Four posts, 600 a year, carry the deck of an indoor warehouse robot at 110 N each, from a floor plate whose top is 87 mm above the ground to a deck plate whose underside is at 370. They stand 112 mm before and behind the wheel axis, with an M6 screw on the centreline at each end, and on the outward face of each a bumper frame is fastened by M4 screws at heights 118 and 244. For service a drive slides out sideways between them, reaching 109 mm from the axis at heights 132 to 181; the front pair stands in a laser scanner's view, so keep them slim, and one piece should serve at all four corners.

Strength hardly matters here: under the deck's 110 N the post sees about 1 MPa, even at its thinnest. What sets the section is the threads. A 25 mm square bar takes M4 threads 9 deep from two opposite faces and still leaves 7 mm between them. Tapping both faces is what lets one piece fit every corner, since the outward face changes from left to right.

The post is sawn from 6061-T6 bar, milled to 283 long and powder coated black. Both ends are tapped M6, 18 deep, which stops short of the nearest cross hole, 31 from the foot.

A notch 11.5 deep and 56 high, from 129 to 185 above the ground, faces the wheel axis. It clears the drive by 2 mm and leaves 13.5 x 25 of metal. Both M4 rows lie outside it.

The part in CadQuery (millimetres):

```python
"""Post. The origin is the middle of its foot, 87 above the ground; -y faces the wheel axis."""

import cadquery as cq

THICK = 3
PAN_Z = 84
PAN_TOP = PAN_Z + THICK
POST = 25
POST_Y = 112
POST_ROWS = (118, 244)
WING_WAY, WING_WAY_Z = (222, 56), 157  # notches in posts and frames let a drive's carrier pass
DECK_TOP = 378
COVER_T = 3
DECK_T = 5
PLATE_TOP = DECK_TOP - COVER_T
DECK_Z = PLATE_TOP - DECK_T

post = (
    cq.Workplane("XY")
    .box(POST, POST, DECK_Z - PAN_TOP, centered=(True, True, False))
    .edges("|Z")
    .fillet(1)
)
for end in ("<Z", ">Z"):
    post = post.faces(end).workplane(origin=(0, 0, 0)).hole(6, 18)
for side in (">X", "<X"):
    post = (
        post.faces(side)
        .workplane(origin=(0, 0, 0))
        .pushPoints([(0, z - PAN_TOP) for z in POST_ROWS])
        .hole(4, 9)
    )
wing_way = cq.Workplane("XY").box(POST, *WING_WAY).translate((0, -POST_Y, WING_WAY_Z - PAN_TOP))
post = post.cut(wing_way)

result = post
```
